This is the fixed bottom member of a hand-operated probe stand. It joins a holding magnet to the lowest ball slide. The datum is the centre of its top face: x along the travel, z up.

- Below: a steel magnet cup, flat over 45 mm diameter, held by one central M5 screw.
- Above: a carriage running 0.3 mm above the datum, with a tunnel 27.3 mm wide and its roof at z 8.5.
- Carries four 2 mm rods, 44 mm long, centred at y ±11.0, z 2.3 and 5.7.
- Between the rods run a 5 mm spindle (y −4.2, z 4), a 4 mm spring (y +4.2, z 4) and a lug 6 mm wide, centred on y −4.2 and reaching down to z 1.5.
- End pieces, 25.4 mm wide, start at x ±22.2. M2 screws at x ±25.1, y ±9.5. Beyond x = 29.2, one drops to z −2.2.
- Load: 30 N sideways, 54 mm above the datum.
- Room air; 300 a year.

The rods must stay straight and parallel, so rail and plate are one piece, milled from 6061 bar and anodised. At 300 a year a casting would still need all the same cuts.

The rail is 24 mm wide and 8 mm high, which leaves 1.7 mm to the tunnel on each side. Each flank has a channel 5.4 mm wide and 2 mm deep, with a small land that keeps its two rods in the corners. A trough 16 mm wide, with its floor at z 1, clears the lug by 0.5 mm and still leaves a 2 mm web behind the rods.

The side load gives 30 × (54 − 4) = 1500 N mm. Over ball rows 25.7 mm apart, that is 58 N a row.

The plate is 56 mm long: the 44.4 mm rail plus 5.8 mm at each end for the end pieces' screws. It stops 1.2 mm short of the dropped end piece. A 40 mm boss seats inside the cup's flat and gives depth for 10 mm of M5 thread.

CAD program (CadQuery, mm):

```python
"""Base."""

import cadquery as cq

PITCH = {2: 0.4, 2.5: 0.45, 3: 0.5, 4: 0.7, 5: 0.8}
TAP_DEPTH = 5.5


class X:
    pedestal = 44.4
    width = 24
    trough = 16
    span = 50.8
    race = 4


PEDESTAL_H = 8
TROUGH_Z = 1
ROD_D, CHANNEL_W = 2, 5.4
LAND_W, LAND_H = 1.2, 1.1  # keeps the two rods of a channel in their corners
BOSS_D, BOSS_H, CUP_TAP = 40, 4.5, 10
BASE_L = 56
BASE_T = 11.5
BLOCK_T, BLOCK_SCREW_Y = (BASE_L - X.pedestal) / 2, 9.5
SIDES = (-1, 1)


def pedestal_holes(s):
    return [(end * (s.pedestal + BLOCK_T) / 2, side * BLOCK_SCREW_Y) for end in SIDES for side in SIDES]


CUP_FACE = cq.Plane(origin=(0, 0, -BASE_T - BOSS_H), xDir=(1, 0, 0), normal=(0, 0, -1))


def tap_blind(body, face, points, d, depth=TAP_DEPTH):
    return (
        body.copyWorkplane(cq.Workplane(face))
        .pushPoints(points)
        .cboreHole(d - PITCH[d], d, depth, depth + 2 * PITCH[d])
    )


def pedestal(s):
    half = s.pedestal / 2
    rail = (
        cq.Workplane("YZ")
        .center(0, PEDESTAL_H / 2)
        .rect(s.width, PEDESTAL_H)
        .extrude(half, both=True)
    )
    channels = (
        cq.Workplane("YZ")
        .pushPoints([(side * s.width / 2, s.race) for side in SIDES])
        .rect(2 * ROD_D, CHANNEL_W)
        .extrude(half, both=True)
    )
    lands = (
        cq.Workplane("YZ")
        .center(0, s.race)
        .rect(s.width - 2 * (ROD_D - LAND_H), LAND_W)
        .extrude(half, both=True)
    )
    trough = (
        cq.Workplane("YZ")
        .center(0, TROUGH_Z + PEDESTAL_H / 2)
        .rect(s.trough, PEDESTAL_H)
        .extrude(half, both=True)
    )
    return rail.cut(channels).union(lands).cut(trough)


base = (
    cq.Workplane("XY")
    .box(BASE_L, X.span, BASE_T, centered=(True, True, False))
    .translate((0, 0, -BASE_T))
    .union(cq.Workplane("XY").circle(BOSS_D / 2).extrude(-(BASE_T + BOSS_H)))
    .union(pedestal(X))
)
base = tap_blind(base, cq.Plane.XY(), pedestal_holes(X), 2)
base = tap_blind(base, CUP_FACE, [(0, 0)], 5, CUP_TAP)

result = base
```
